- Job: carries a block with two strut joints on the side of a welded aluminium drum, under a shaking table.
- Datum: the middle of the plate's outer face, at the height of the joints' centres.
- Table underside 178 mm above, belly plate 182 mm below; both are joined to it.
- The drum's curved walls meet it at x ±200. A 12 mm rib meets its back at x 0.
- The block bears on the outer face from 8 to 178 mm up. It has M20 threads at (±85, 140) and (±34, 75), and 25 mm dowels at (±42, 145) that need 30 mm of depth here.
- Screws go in from behind, on washers of 37 diameter.
- Load: each strut 54 kN at up to 43° to level, 125 mm in front of the face, reversing.
- Thirty a year.

Pulling down together, the struts give 74 kN at 125 mm, or 9.2 kNm. If the block tips about its lower edge, each upper screw takes about 28 kN. It pulls 79 mm from the rib's side, and with 138 mm of plate working at 45 mm thickness that is 47 MPa. At 25 mm it would be about 150, too much for welded aluminium under a reversing load.

Swaying the table is harder on the plate. One strut pulls and the other pushes, and with the table down, at 25° to level, they give 98 kN sideways at 125 mm, or 12.2 kNm about the upright. If only the drum's walls hold against it, 400 mm apart, each takes 31 kN, 115 mm from the outer screws. On the same 138 mm of plate that is 76 MPa at 45 mm thickness, and about 245 at 25 mm. Smooth 6061-T6 bears about 95 MPa reversing, but the stress peaks at the outer screws, whose 22 mm holes leave 116 of the 138 mm. That makes it 90 MPa, and more at the holes' edges, so this sum doesn't show that 45 mm holds. The table, welded on 38 mm above these screws, takes part of the load, but how much is not worked out. Before plates are cut, the drum must be calculated with table and belly plate in place. Unless the holes' edges then stay well under 95 MPa, the plate must be made thicker inward, with a shorter rib and longer screws.

The plate is 6061-T6, plasma cut to 400 x 360 mm and welded into the drum. Welding pulls it out of flat, so the outer face is machined afterwards, and the holes are drilled and reamed in the same state.

The screw holes are 22 mm and leave the shear to the dowels and the grip. The dowel holes stop at 30 mm, with 15 mm of plate behind them. The inner screws' washers clear the rib by 9.5 mm.

The part in CadQuery (millimetres):

```python
"""Joint plate. y is up and z outward; the origin lies in the back face, so the brief's datum is at z 45."""

import math
import cadquery as cq


def sin(degrees):
    return math.sin(math.radians(degrees))


def cos(degrees):
    return math.cos(math.radians(degrees))


def both(*values):
    return [k * v for v in values for k in (-1, 1)]


CLEARANCE = {3: 3.4, 5: 5.5, 8: 9, 10: 11, 12: 13.5, 16: 17.5, 20: 22}
DOWEL_D, DOWEL_L = 25, 60  # ISO 2338
LEG_ANGLE = 35
SEAT_X, SEAT_Z = 1287, 404  # where a cylinder's axis meets the outer face of its seat
LOWER_BALL = 346  # from the seat along the cylinder
STRUT = 930  # ball to ball
UPPER_BALL_X = 160
STRUT_RUN = SEAT_X - LOWER_BALL * cos(LEG_ANGLE) - UPPER_BALL_X
STRUT_TILT = LEG_ANGLE - math.degrees(math.acos(STRUT_RUN / STRUT))
UPPER_BALL_Z = SEAT_Z + LOWER_BALL * sin(LEG_ANGLE) + STRUT * sin(LEG_ANGLE - STRUT_TILT)
DECK_Z = 1197
TABLE_T = 25
UNDER_Z = DECK_Z - TABLE_T
DRUM_H = 360
CHEEK_W = 400
CHEEK_T = 45
BLOCK_H = UNDER_Z - UPPER_BALL_Z
BLOCK_SCREWS, BLOCK_DOWELS = [(k * x, y) for k in (-1, 1) for x, y in ((85, 140), (34, 75))], [(x, 145) for x in both(42)]


def make_joint_plate():
    return (
        cq.Workplane("XY")
        .center(0, BLOCK_H - DRUM_H / 2)
        .rect(CHEEK_W, DRUM_H)
        .extrude(CHEEK_T)
        .faces(">Z")
        .workplane(origin=(0, 0, CHEEK_T))
        .pushPoints(BLOCK_SCREWS)
        .hole(CLEARANCE[20])
        .faces(">Z")
        .workplane(origin=(0, 0, CHEEK_T))
        .pushPoints(BLOCK_DOWELS)
        .hole(DOWEL_D, DOWEL_L / 2)
    )


result = make_joint_plate()
```
